Two breather filters let a sealed wafer box follow the cabin pressure in air freight. Each filter is a cup that stands on the box's floor, with its stem passing down through it. This part holds the cup down from below. Sizes are from the stem's axis and the floor's underside.

- The stem is polypropylene, threaded M10 x 1.5, and reaches 20 mm below the floor.
- It passes through a hexagonal hole, 11.4 mm across flats, which keeps the cup from turning.
- An O-ring under the cup must stay squeezed by 0.5 mm. It pushes back with an estimated 170 N (57 mm of cord at 3 N/mm).
- There is a free radius of 18 mm, and 27 mm of height above the load port.
- Filters are changed between uses, so the part must come off and go on again.
- Transit is at -20 to 60 °C, washing in deionised water at 60 °C. No metal or grease is allowed.
- 200,000 are needed a year.

This is a plain hexagonal nut in polypropylene, the stem's own material, so both threads expand alike between -20 and 60 °C.

Polypropylene creeps, and a nut that creeps lets the O-ring relax. The nut is therefore 20 mm long and uses the whole stem, two diameters of thread. The 170 N then shears the thread at about 170 / (3.14 x 10 x 20 / 2) = 0.5 MPa. The O-ring's steady push also keeps the nut from shaking loose, so it has no locking feature.

It measures 16 mm across flats at the seat, a common spanner size. The corners of the floor's hole reach 6.6 mm from the axis, so at least 1.4 mm of seat remains all round. Outside the thread the wall is 2.8 to 3 mm at the flats.

It is injection moulded. The flats taper by 0.6 degrees away from the seat for release, and the thread is formed on a core that unscrews, which 200,000 pieces a year pay for.

The model, in build123d:

```python
"""Filter nut. Draws the cup onto the floor; the O-ring's spring keeps it from shaking loose.

The origin is on the stem's axis at the upper face of the floor, which is WALL thick.
The nut seats on the underside, at z = -4, and reaches down to z = -24.
"""

from build123d import *

WALL = 4
DRAFT = 0.6
CUT = Mode.SUBTRACT
FILTER_THREAD = 10
NUT_H = 20


def stand(sketch, plane, height, taper, mode):
    """Stands a drafted extrusion of the sketch on a plane."""
    form = plane * extrude(sketch, height, taper=taper, mode=Mode.PRIVATE)
    return form if mode == Mode.PRIVATE else add(form, mode=mode)


def peg(x, y, z, d, mode=Mode.ADD, taper=DRAFT):
    """A round boss or hole over a span of z."""
    with BuildSketch() as base:
        Circle(d / 2)
    return stand(base.sketch, Plane((x, y, z[0]), (1, 0, 0), (0, 0, z[1] - z[0])), abs(z[1] - z[0]), taper, mode)


def hexagon(z, flats, mode=Mode.ADD):
    """A hexagonal boss over a span of z."""
    with BuildSketch() as base:
        RegularPolygon(flats / 2, 6, major_radius=False, rotation=30)
    return stand(base.sketch, Plane((0, 0, z[0]), (1, 0, 0), (0, 0, z[1] - z[0])), abs(z[1] - z[0]), DRAFT, mode)


with BuildPart() as nut:
    hexagon((-WALL, -WALL - NUT_H), FILTER_THREAD + 6)
    peg(0, 0, (-WALL, -WALL - NUT_H), FILTER_THREAD, CUT, 0)

result = nut.part
```
